In the lift of a palletizing robot, a safety brake has to sit directly above the lower bearing of an upright ball screw and pass its 6 N m into that bearing's flange. Taking the top of the 68 mm square flange as zero, the bearing has a round boss of 57 mm that rises 15 mm, an inner ring of 32 mm that turns with the screw and rises 17 mm, and four M6 screw holes on a 70 mm circle at 45° to its sides; the brake is 104 mm across with a flat underside, a 32 mm bore and four M4 screws on a 95 mm circle, at the same angles. There is free room to a radius of 70 mm, the place is dry and enclosed, and we build 100 lifts a year.

A plain ring does the job: 104 mm outside to match the brake, 57.1 mm inside to centre on the bearing's boss. It is turned from 6061 tube, which leaves little to bore out.

The height is 19 mm. The turning inner ring rises 17 mm, so the brake clears it by 2 mm.

The bearing's own four M6 screws also hold this ring, so no second bolt circle is needed in the flange. The brake covers their heads, which therefore sit in 11 mm pockets, 9 mm deep. That leaves 10 mm of metal under each head. The pockets come within about 1 mm of the bore; this thin web carries no load.

Four M4 threads, 12 mm deep, take the brake. At 6 N m each carries only 6 / (4 x 0.0475) = 32 N sideways, which friction under the brake holds.

CAD program (build123d, mm):

```python
"""Brake seat. Centres on the boss of the screw's bearing, and shares its four screws."""

from collections import namedtuple
from math import cos, radians, sin
from types import SimpleNamespace
from build123d import *

BRIDGE_Z = 230
BRIDGE_T = 9.5
SHIM_T = 2.5
NUT_CIRCLE = 51
SUPPORT_D = 57
SUPPORT_CIRCLE = 70
SUPPORT_FLANGE = 15
SERVO_CIRCLE = 90
BRAKE_SEAT_H, BRAKE_SEAT_SINK = 19, 9
BRIDGE_TOP = BRIDGE_Z + SHIM_T + BRIDGE_T
SEAT_Z = BRIDGE_TOP + SUPPORT_FLANGE
LIFT_BRAKE = SimpleNamespace(hub=23, casing=104, brake=84, brake_h=30, shield_screw=4, shield_circle=95, board=None, z_brake=SEAT_Z + BRAKE_SEAT_H)
LIFT_BRAKE.z_top = LIFT_BRAKE.z_brake + LIFT_BRAKE.brake_h
PITCH = {3: 0.5, 4: 0.7, 5: 0.8, 6: 1, 8: 1.25, 10: 1.5, 12: 1.75, 14: 2, 16: 2}
CLEAR = {3: 3.4, 4: 4.5, 5: 5.5, 6: 6.6, 8: 9, 10: 11, 12: 13.5, 14: 15.5, 16: 17.5}
HEAD = {3: 5.5, 4: 7, 5: 8.5, 6: 10, 8: 13, 10: 16, 12: 18, 14: 21, 16: 24}
Z = Vector(0, 0, 1)
Bore = namedtuple("Bore", "at along d depth thread pitch sink kind", defaults=(0, 0, 0, "through"))


def clear(at, along, size, depth):
    return Bore(Vector(at), along, CLEAR[size], depth)


def blind(at, along, size, thread):
    return Bore(Vector(at), along, size, thread + 3 * PITCH[size], thread, PITCH[size], kind="blind")


def plain(at, along, d, depth, kind="through"):
    return Bore(Vector(at), along, d, depth, kind=kind)


def drill(holes):
    """Cuts the holes into the part that is being built."""
    tools = []
    for h in holes:
        r, over = h.d / 2, 0 if h.kind == "flat" else 0.5
        core = r - h.pitch / 2
        wall = [(h.sink / 2 + over, -over), (r, h.sink / 2 - r)] if h.sink else [(r, -over)]
        if h.kind == "blind":
            wall += [(r, h.thread), (core, h.thread)] * bool(h.thread) + [(core, h.depth), (0, h.depth + 0.6 * core)]
        elif h.kind == "reamed":
            wall += [(r, h.depth + 1), (0, h.depth + 1 + 0.6 * r)]
        else:
            wall += [(r, h.depth + over), (0, h.depth + over)]
        section = Face(Wire.make_polygon([(a, 0, b) for a, b in [(0, -over), *wall]]))
        tools.append(Solid.revolve(section, 360, Axis.Z).moved(Plane(h.at, z_dir=h.along).location))
    add(tools, mode=Mode.SUBTRACT)


def polar(r, angle, z=0):
    return Vector(r * cos(radians(angle)), r * sin(radians(angle)), z)


def circle(d, count, z=0, first=0.0):
    """Points on a bolt circle; first is the first one's angle, in pitches."""
    return [polar(d / 2, (k + first) * 360 / count, z) for k in range(count)]


def chamfered(profile):
    """The points (r, z) of a turned profile; a third number breaks that corner by so much."""
    points = []
    for k, (r, z, *edge) in enumerate(profile):
        here = Vector(r, z)
        for other in (profile[k - 1], profile[(k + 1) % len(profile)]) if edge else ():
            point = here + (Vector(*other[:2]) - here).normalized() * edge[0]
            points.append((point.X, point.Y))
        points += [(r, z)] * (not edge)
    return points


def half_section(profile):
    """The sketch of a turned profile, to be revolved about z."""
    return Face(Wire.make_polygon([(r, 0, z) for r, z in chamfered(profile)]))


def shield_points(j, z):
    return circle(j.shield_circle, 4, z, 0.5)


SUPPORT_BOLTS, SERVO_BOLTS, NUT_BOLTS = (circle(d, 4, first=0.5) for d in (SUPPORT_CIRCLE, SERVO_CIRCLE, NUT_CIRCLE))
BRAKE_SEAT_PROFILE = [(SUPPORT_D / 2 + 0.05, 0, 0.5), (LIFT_BRAKE.casing / 2, 0, 0.5), (LIFT_BRAKE.casing / 2, BRAKE_SEAT_H, 0.5), (SUPPORT_D / 2 + 0.05, BRAKE_SEAT_H, 0.5)]
BRAKE_SEAT_BOLTS = [clear(p + Z * (BRAKE_SEAT_H - BRAKE_SEAT_SINK), -Z, 6, BRAKE_SEAT_H - BRAKE_SEAT_SINK) for p in SUPPORT_BOLTS]
BRAKE_SEAT_HOLES = ([plain(p + Z * BRAKE_SEAT_H, -Z, HEAD[6] + 1, BRAKE_SEAT_SINK, "flat") for p in SUPPORT_BOLTS] + BRAKE_SEAT_BOLTS
                    + [blind(p, -Z, LIFT_BRAKE.shield_screw, 12) for p in shield_points(LIFT_BRAKE, BRAKE_SEAT_H)])

with BuildPart() as seat:
    revolve(half_section(BRAKE_SEAT_PROFILE), Axis.Z)
    drill(BRAKE_SEAT_HOLES)

result = seat.part
```
